Two swivelling cable connectors stand on this lid, which closes the wiring box of a servo motor. It is wired on the bench and fitted as a unit; 5,000 a year. Datum: its seat on the box, at the centre; y runs toward the motor's rear.

- Box: rim 55 x 84 mm, M3 threads at x ±23.5, y ±37. The room inside is 47 x 76 mm with corners cut at 45 degrees, and a gasket surrounds it.
- Connectors at x 14.8, y −19.5 and x −14.8, y 19.5: flanges 25.7 mm square, 2.5 mm thick, M2.5 x 8 screws on a 19.8 mm square, each sealed by an O-ring 17 to 20 mm across.
- Each lead passage takes a flanged bush, 13 mm outside and 5 mm long, flange 15 x 1.
- Plugs up to 6 mm thick are glued inside, above looped leads.
- Connector faces may stand up to 20 mm above the seat.
- IP65.

The lid is a thin shell with local thick spots, which die casting in A380 gives at this volume. Its crown rises 9.7 mm with a 2.5 mm wall, so the ceiling is 7.2 mm above the seat and the 6 mm plugs fit under it.

Each connector stands on a pedestal about 25 mm square, milled flat at 11.7 mm for its O-ring. The M2.5 holes are drilled 7.5 mm deep, but the pedestal is only 4.5 mm thick above the ceiling. Bosses under the inner screws keep those holes closed; the outer ones run down into the side wall. No screw opens a path for water.

The bushes sit in 13 mm bores with a recess for their flanges, below the connectors, which trap them.

A lip 2.2 mm deep guides the lid into the box, with over 0.3 mm of play on each side; the screws, with 0.2 mm around them in their 3.4 mm holes, then set its place. The crown is notched at its corners for the screw heads.

CAD program (CadQuery, mm):

```python
"""Box lid."""

from math import hypot, radians, sqrt, tan
import cadquery as cq

STOCK, CAST_R = 0.4, 0.5  # machining stock and root radius on the die castings
M3_CLEAR = 3.4
TAP_RUN = 1.0
CORE_HOLE = {2.5: 2.05, 3: 2.5}
BOX_R = 5
TRAY, TRAY_R = (23.5, 38, 54), 4  # half width, half length and x + y of the cut corners
BOX_PLAY = 0.2
LID_W, LID_L, RIM_H, RIM_R, CROWN_W, CROWN_L, CROWN_H, LID_WALL = 56, 85, 2.7, 0.8, 49, 78.5, 9.7, 2.5
LID_SCREW_X, LID_SCREW_Y, NOTCH_R = 23.5, 37, 3.4
LID_LIP_INSET, LID_LIP_T, LID_LIP_H, LID_BORE, LID_BOSS_D, LID_BOSS_Z = 0.45, 1.4, 2.2, 13, 6, 2.8
BUSH_L = 5
BUSH_FLANGE = 15
BUSH_FLANGE_T = 1
PEDESTAL, PEDESTAL_H, TOWER_X, TOWER_Y = 25, 11.7, 14.8, 19.5
FOOT_T = 2.5
FOOT_R = 3
FOOT_PITCH = 19.8
CEILING = CROWN_H - LID_WALL


def four(x, y):
    return [(x, y), (-x, y), (-x, -y), (x, -y)]


def lean(depth, draft):
    return abs(depth) * tan(radians(draft))


LID_SCREWS = four(LID_SCREW_X, LID_SCREW_Y)
TOWERS = [(TOWER_X, -TOWER_Y), (-TOWER_X, TOWER_Y)]
FOOT_HOLES = four(FOOT_PITCH / 2, FOOT_PITCH / 2)
FOOT_SCREWS = [(x + u, y + v) for x, y in TOWERS for u, v in FOOT_HOLES]
M25_L = 8
FOOT_TAP = M25_L - FOOT_T + TAP_RUN


def outline(corners, z=0):
    """A polygon of (x, y, corner radius) at height z."""
    points = [cq.Vector(x, y, z) for x, y, _ in corners]
    face = cq.Face.makeFromWires(cq.Wire.makePolygon(points, close=True))
    for radius in sorted({c[2] for c in corners}):
        face = face.fillet2D(
            radius,
            [v for v in face.Vertices() if any(r == radius and hypot(v.X - x, v.Y - y) < 1e-4 for x, y, r in corners)],
        )
    return face.outerWire()


def quartered(corners):
    """The corners of the first quadrant, mirrored into the other three."""
    upper = corners + [(-x, y, r) for x, y, r in reversed(corners)]
    return upper + [(-x, -y, r) for x, y, r in upper]


def tray(inset):
    """The room in box and lid, with its corners cut for the lid screws."""
    x, y, diagonal = TRAY[0] - inset, TRAY[1] - inset, TRAY[2] - inset * sqrt(2)
    return quartered([(x, diagonal - x, TRAY_R - inset), (diagonal - y, y, TRAY_R - inset)])


def oblong(width, length, radius, at=(0, 0)):
    return [(at[0] + x, at[1] + y, radius) for x, y in four(width / 2, length / 2)]


def loft(*ends):
    return cq.Solid.makeLoft(list(ends), True)


def drafted(width, length, radius, z0, z1, draft, at=(0, 0)):
    """A rounded block that has its size at z0 and narrows toward z1."""
    less = lean(z1 - z0, draft)
    return loft(
        outline(oblong(width, length, radius, at), z0),
        outline(oblong(width - 2 * less, length - 2 * less, radius - less, at), z1),
    )


def post(d, z0, z1, draft, at):
    """A round boss that has its size at z0 and thickens toward z1."""
    return cq.Solid.makeCone(d / 2, d / 2 + lean(z1 - z0, draft), z1 - z0, cq.Vector(at[0], at[1], z0))


def discs(d, places, z, height):
    return cq.Workplane("XY", origin=(0, 0, z)).pushPoints(places).circle(d / 2).extrude(height)


def flat(body, z):
    """The level face at height z."""
    return body.faces("|Z").filter(lambda f: abs(f.Center().z - z) < 1e-4).val()


def crown(inset):
    """The raised part of the lid, notched for the screw heads."""
    x, y, u, v = CROWN_W / 2 - inset, CROWN_L / 2 - inset, LID_SCREW_X - NOTCH_R - inset, LID_SCREW_Y - NOTCH_R - inset
    return quartered([(x, v, 1.3), (u, v, NOTCH_R - 0.5), (u, y, 1.3)])


def box_lid_casting():
    inside = LID_LIP_INSET + LID_LIP_T
    casting = cq.Workplane(obj=loft(outline(crown(0), RIM_H), outline(crown(lean(CROWN_H - RIM_H, 2)), CROWN_H)))
    casting = casting.faces(">Z").edges().fillet(0.8)
    casting = casting.union(drafted(LID_W, LID_L, BOX_R + 0.5, -STOCK, RIM_H, 2.8))
    casting = casting.newObject(flat(casting, RIM_H).outerWire().Edges()).fillet(RIM_R)
    casting = casting.newObject(flat(casting, RIM_H).innerWires()[0].Edges()).fillet(CAST_R)
    for at in TOWERS:
        casting = casting.union(
            drafted(PEDESTAL + 0.4, PEDESTAL + 0.4, FOOT_R, RIM_H - RIM_R, PEDESTAL_H + STOCK, 1.6, at)
        )
    casting = casting.union(
        loft(outline(tray(LID_LIP_INSET - STOCK - 0.1), -STOCK), outline(tray(LID_LIP_INSET - STOCK), -LID_LIP_H))
    )
    casting = casting.cut(loft(outline(tray(inside - 0.3), -LID_LIP_H), outline(tray(inside + 0.2), CEILING)))
    for at in FOOT_SCREWS:  # bosses under the inner connector screws
        if abs(at[0]) < TOWER_X:
            casting = casting.union(post(LID_BOSS_D - 0.6, LID_BOSS_Z, CEILING, 4, at))
    roots = flat(casting, CEILING).Edges() + flat(casting, -STOCK).innerWires()[0].Edges()
    return casting.newObject(roots).fillet(CAST_R)


pedestal_stock = cq.Workplane("XY", origin=(0, 0, PEDESTAL_H)).rect(LID_W + 2, LID_L + 2).extrude(2 * STOCK)
lip_stock = (
    cq.Workplane("XY")
    .rect(LID_W + 2, LID_L + 2)
    .newObject([outline(tray(LID_LIP_INSET))])
    .toPending()
    .extrude(-LID_LIP_H)
)

lid = (
    box_lid_casting()
    .cut(pedestal_stock)
    .cut(lip_stock)
    .cut(discs(M3_CLEAR, LID_SCREWS, 0, RIM_H))
    .cut(discs(LID_BORE, TOWERS, PEDESTAL_H, -BUSH_L))
    .cut(discs(BUSH_FLANGE + BOX_PLAY, TOWERS, PEDESTAL_H, -BUSH_FLANGE_T))
    .cut(discs(2.5, FOOT_SCREWS, PEDESTAL_H, -FOOT_TAP))
    .cut(discs(CORE_HOLE[2.5], FOOT_SCREWS, PEDESTAL_H, -FOOT_TAP - 1))
)

result = lid
```
